Background: a four-pole asynchronous motor has a laminated rotor core, 400 mm long, with an aluminium cage cast into it. This part is one sheet of that core.

Requirements, from the shaft axis:
- The core runs in a stator bore of 146 mm with a gap of 0.5 mm all round; the stator has 36 slots.
- It is shrunk on a shaft seat of 66.06 mm, 0.06 mm larger than its bore.
- The sheet comes out of the disc that the stator sheet's bore leaves, in the same 0.5 mm strip.
- Molten aluminium must stay inside the core's outline while the cage is cast.
- Top speed is 6,000 rpm; the iron must hold the bars.
- 800 sheets a motor, 1.6 million a year.

At 1.6 million a year the sheet is stamped, in M400-50A, from metal that would otherwise be scrap. The gap fixes the outside at 145 mm.

I give it 28 slots. With 36 in the stator, only four can line up at once, which limits torque ripple. Each slot widens from 3 mm at radius 51 to 7 mm at radius 72, so the teeth between them keep a nearly even width, 8.4 to 9.2 mm. Inside the slots, 18 mm of iron remain to the shaft for the flux.

The slots are closed: 0.5 mm of iron lies over each and keeps the melt in. At 6,000 rpm a bar of about 100 mm² presses outward with 2.7e-4 kg x 628² x 0.063 m = 6.7 N per mm of length. Taken as a 7 mm strip held at both ends, the bridge sees roughly 50 MPa in its middle, where it is thinnest, which is low for this steel. Corner radii of 3 and 1.2 mm ease filling.

The part in build123d (millimetres):

```python
"""Rotor sheet."""

from build123d import *

SHEET = 0.5
STATOR_BORE = 146
AIR_GAP = 0.5
ROTOR_D = STATOR_BORE - 2 * AIR_GAP
ROTOR_BORE = 66
BARS = 28
BAR_TOP_W = 7
BAR_TOP_ROUND = 3
BAR_FOOT_R = 51
BAR_FOOT_W = 3
BAR_ROUND = 1.2
BRIDGE = 0.5  # iron over each bar
BAR_TOP_R = ROTOR_D / 2 - BRIDGE


def outline(points, plane=Plane.XY):
    """A closed outline through (u, v) points; a third number rounds that corner."""
    with BuildSketch() as sketch:
        Polygon(*[p[:2] for p in points], align=None)
        for u, v, radius in (p for p in points if len(p) == 3):
            fillet(sketch.vertices().sort_by_distance((u, v, 0))[0], radius)
    return plane * sketch.sketch


def bar_points(play=0.0):
    """The tapered section of a rotor slot on +X."""
    half = [(BAR_FOOT_R + play, BAR_FOOT_W / 2 - play, BAR_ROUND - play), (BAR_TOP_R - play, BAR_TOP_W / 2 - play, BAR_TOP_ROUND - play)]
    return [(x, -y, radius) for x, y, radius in half] + half[::-1]


slot = outline(bar_points())
with BuildPart() as sheet:
    with BuildSketch():
        Circle(ROTOR_D / 2)
        Circle(ROTOR_BORE / 2, mode=Mode.SUBTRACT)
        with PolarLocations(0, BARS):
            add(slot, mode=Mode.SUBTRACT)
    extrude(amount=SHEET)

result = sheet.part
```
